Links a gripper's finger to the crank that moves it, so that a bent finger can be swapped on site.

Radii are from the gripper head's axis, depths from the underside of its 3 mm top plate.
- The crank is a flat aluminium arm, 20 mm wide, centred at radius 103 mm and ending at a depth of 140 mm. Its flank has three M5 threads at 91, 111 and 131 mm.
- The finger's inner face stands at radius 132 mm, from a depth of 82 mm downward.
- Lugs beside the crank end at a depth of 67 mm and must stay clear.
- The finger presses a bucket with 35 N at a depth of 482 mm, in the crank's plane.
- Water drips on it.
- 160 are needed each year.

All the load lies in one plane, so a flat plate set on edge in that plane is stiff enough when thin. I use 3 mm stainless 304, laser cut, 38 mm wide and 58 mm high.

It lies on the crank's flank and reaches from radius 94 to 132 mm, where its straight edge is welded to the finger. The full 58 mm of height serves as weld length. The 35 N acts 371 mm below the middle hole, so the joint carries 13 N m. On 3 x 58 mm that is about 8 MPa.

Three 5.5 mm holes match the crank's threads. Screws in the outer two, 40 mm apart, take 325 N each from that moment, which is little for M5. Two screws also make a quick swap.

The top edge at 82 mm stays 15 mm below the lugs. The two corners on the crank's side are rounded to 4 mm.

The part in CadQuery (millimetres):

```python
"""Finger tab."""

import cadquery as cq

CLEAR = {2.5: 2.9, 3: 3.4, 4: 4.5, 5: 5.5, 6: 6.6, 8: 9, 10: 11, 12: 13.5}

CRANK_R = 103
CRANK_LOW = -140
CRANK_LUG_T = 3
FINGER_HOLES = (-91, -111, -131)
FINGER_R = 134
FINGER_T = 2
FINGER_TOP = -82

tab = (
    cq.Workplane("XY", origin=(CRANK_R - 9, CRANK_LOW, 0))
    .box(FINGER_R - FINGER_T - (CRANK_R - 9), FINGER_TOP - CRANK_LOW, CRANK_LUG_T, centered=False)
    .edges("|Z").edges("<X").fillet(4)
    .faces(">Z").workplane(origin=(0, 0, 0))
    .pushPoints([(CRANK_R, y) for y in FINGER_HOLES])
    .hole(CLEAR[5])
)

result = tab
```
